Dust from paper sacks must stay off the guide rail of a robot track, while the carriage runs past along the whole length. The cover fixes to the outer face of a 100 mm high beam, which has nine M6 threads at 265 mm pitch, 72 mm above its underside; the next cover's middle is 2,270 mm further on. Measured up from that underside and inward from that face, the carriage plate's top is at 216 mm and its edge 13 mm in. Screw heads on it rise to 226 mm, between 25 and 101 mm in. A gauge fitting stands on the plate from 124 mm inward. Over the other rail, which has the same cover, the flange of the drive motor runs past from 123 mm inward. Nobody steps on the cover. 160 a year.

The carriage plate has to enter from the inner side, so the cover is a hood held along one edge only. It is laser-cut from 1.9 mm S235 sheet and bent twice, which needs no tooling of its own.

The outer leg is 253 mm high and lies flat on the beam. The top reaches 119 mm inward at a height of 265 mm, which leaves 37 mm over the screw heads, 5 mm beside the gauge fitting and 4 mm beside the motor's flange. From there a lip of about 42 mm turns down and ends 7 mm above the carriage plate. The lip narrows the slot that dust can enter by, and it stiffens the free edge.

The sheet is 2,266 mm long, so neighbours keep a 4 mm gap and can be taken off singly. The nine holes are 6.6 mm, which gives the M6 screws some play along a long row.

The model, in CadQuery:

```python
"""Rail cover. x runs outward from the middle of the track, and the beam's outer face is at x = 448.
y runs up from the floor, and the beam's underside is at y = 550.1. z runs along the track, from the cover's middle."""

import cadquery as cq

CLEAR = 6.6  # M6
BEAM_X, BEAM_WIDTH = 388, 120
COVER_T, COVER_TOP, COVER_HEM, COVER_LIP, COVER_INNER, COVER_GAP = 1.9, 814, 562, 773, 330, 4
COVER_LENGTH, COVER_SCREW_PITCH, COVER_SCREW_Z = 2270, 265, 622  # two such covers a side from the near end, and a short one for the rest
BEND_R = 3  # inside the bends

length = COVER_LENGTH - COVER_GAP
screws = 2 * int(COVER_LENGTH / 2 / COVER_SCREW_PITCH) + 1

# The sheet's outer skin
right = BEAM_X + BEAM_WIDTH / 2 + COVER_T
left = COVER_INNER - COVER_T / 2
top = COVER_TOP + COVER_T / 2
outer_r = BEND_R + COVER_T

# A bent sheet whose bends run along z
blank = (
    cq.Workplane("XY", origin=(0, 0, -length / 2))
    .moveTo(right, COVER_HEM)
    .lineTo(right, top - outer_r)
    .tangentArcPoint((right - outer_r, top), relative=False)
    .lineTo(left + outer_r, top)
    .tangentArcPoint((left, top - outer_r), relative=False)
    .lineTo(left, COVER_LIP)
    .lineTo(left + COVER_T, COVER_LIP)
    .lineTo(left + COVER_T, top - outer_r)
    .tangentArcPoint((left + outer_r, top - COVER_T), relative=False)
    .lineTo(right - outer_r, top - COVER_T)
    .tangentArcPoint((right - COVER_T, top - outer_r), relative=False)
    .lineTo(right - COVER_T, COVER_HEM)
    .close()
    .extrude(length)
)

# A row of screws about the cover's middle
result = (
    blank
    .copyWorkplane(cq.Workplane("YZ", origin=(right, COVER_SCREW_Z, 0)))
    .rarray(1, COVER_SCREW_PITCH, 1, screws)
    .circle(CLEAR / 2)
    .cutBlind(-3)
)
```
